- Closes the underside of a model crane's boom, a cast channel.
- Datum: boom's foot pin; x forward, z up, mm.
- Opening: 14.2 wide, x −3.2 to 218.9, underside z −19.2. A ledge at x 214.4–218.7 carries the front end.
- Rear: a 2 mm pin goes up from below into the boom at x −0.8.
- Above: a sliding section, 13 wide, underside z −17.45. A 2 mm stop pin at x 210 must stand firmly and reach up into its slot.
- Below: the lift cylinder's 4 mm rod, on a 2.5 rivet at x 112.2, z −23.8, which also passes through the boom's sides.
- Below, at x 137–140, the boom lies on a rest with a groove 7.2 wide and 2 deep.
- Load: the section's heel presses down with 33 N at x 164.
- 10,000 a year.

The heel's 33 N lands halfway between the rivet and the front ledge, 102 mm apart. Only 1.5 mm of thickness fits under the section with 0.25 mm to spare. A flat strip like that would sag 2.2 mm and let the section tilt.

So a keel runs below it from x 116.5 to 212.3, 6 mm wide and 1.6 mm deep, which passes through the rest's groove. It cuts the sag to about 0.4 mm, and the stress to 843 N mm / 11.5 mm³ = 73 MPa.

Zinc die casting forms strip, keel and fork in one piece. The fork's two cheeks stand 4.3 mm apart for the 4 mm rod, and the rivet through them also ties the floor to the boom.

The stop pin presses into a 1.9 mm hole through floor and keel, a 3.1 mm grip. The rear hole is 2.15 mm, an easy fit on its pin. The strip is 13.8 mm wide, 0.2 mm clear each side.

CAD program (CadQuery, mm):

```python
"""Boom floor. Shuts the boom base from below, and carries the fork for the piston rod. A keel stiffens it under the inner section's heel."""

import math
import cadquery as cq

DRAFT = 1
WALL = 1.5
PEG_HOLE = 2.15
BOOM_TOP = 4.8
BOOM_BOTTOM = -19.2
BOOM_IN = 7.1
BOOM_HEEL, BOOM_MOUTH, MOUTH_ANGLE = -4.5, 205, 30
MOUTH_SLOPE = math.tan(math.radians(MOUTH_ANGLE))
BOOM_LIP = BOOM_MOUTH + (BOOM_TOP - BOOM_BOTTOM) * MOUTH_SLOPE
RAM_PIN = (112.2, -23.8)
FLOOR_PINS, KEEL, KEEL_W, KEEL_X = (-0.8, 210), 1.6, 6, (116.5, 212.3)  # the rear pin holds the floor, the front one stops the inner section
PIN_HOLE = 1.9
ROD_D = 4
ROD_HOLE = 2.65

low, half, (px, pz), (rear, front) = BOOM_BOTTOM, BOOM_IN - 0.2, RAM_PIN, FLOOR_PINS
underside = cq.Plane(origin=(0, 0, low), xDir=(1, 0, 0), normal=(0, 0, -1))

plate = cq.Workplane("XY", origin=(BOOM_HEEL + WALL, 0, low)).box(
    BOOM_LIP - 1 - (BOOM_HEEL + WALL), 2 * half, WALL, centered=(False, True, False)
)

keel = (
    cq.Workplane(underside)
    .center(sum(KEEL_X) / 2, 0)
    .rect(KEEL_X[1] - KEEL_X[0], KEEL_W)
    .extrude(KEEL, taper=3)
)

# the fork's two cheeks, either side of the piston rod
inner = ROD_D / 2 + 0.15
middle = (inner + half) / 2
fork = (
    cq.Workplane(underside)
    .pushPoints([(px, -middle), (px, middle)])
    .rect(5.4, half - inner)
    .extrude(low - (pz - 2.6), taper=DRAFT)
)

floor = plate.union(keel).union(fork)

# pin holes, down through the floor
top = cq.Workplane("XY", origin=(0, 0, low + WALL))
floor = floor.copyWorkplane(top).pushPoints([(rear, 0)]).hole(PEG_HOLE)
floor = floor.copyWorkplane(top).pushPoints([(front, 0)]).hole(PIN_HOLE)

# ram pin hole, across the fork
floor = (
    floor.copyWorkplane(cq.Workplane("XZ"))
    .pushPoints([RAM_PIN])
    .circle(ROD_HOLE / 2)
    .cutThruAll()
)

result = floor
```
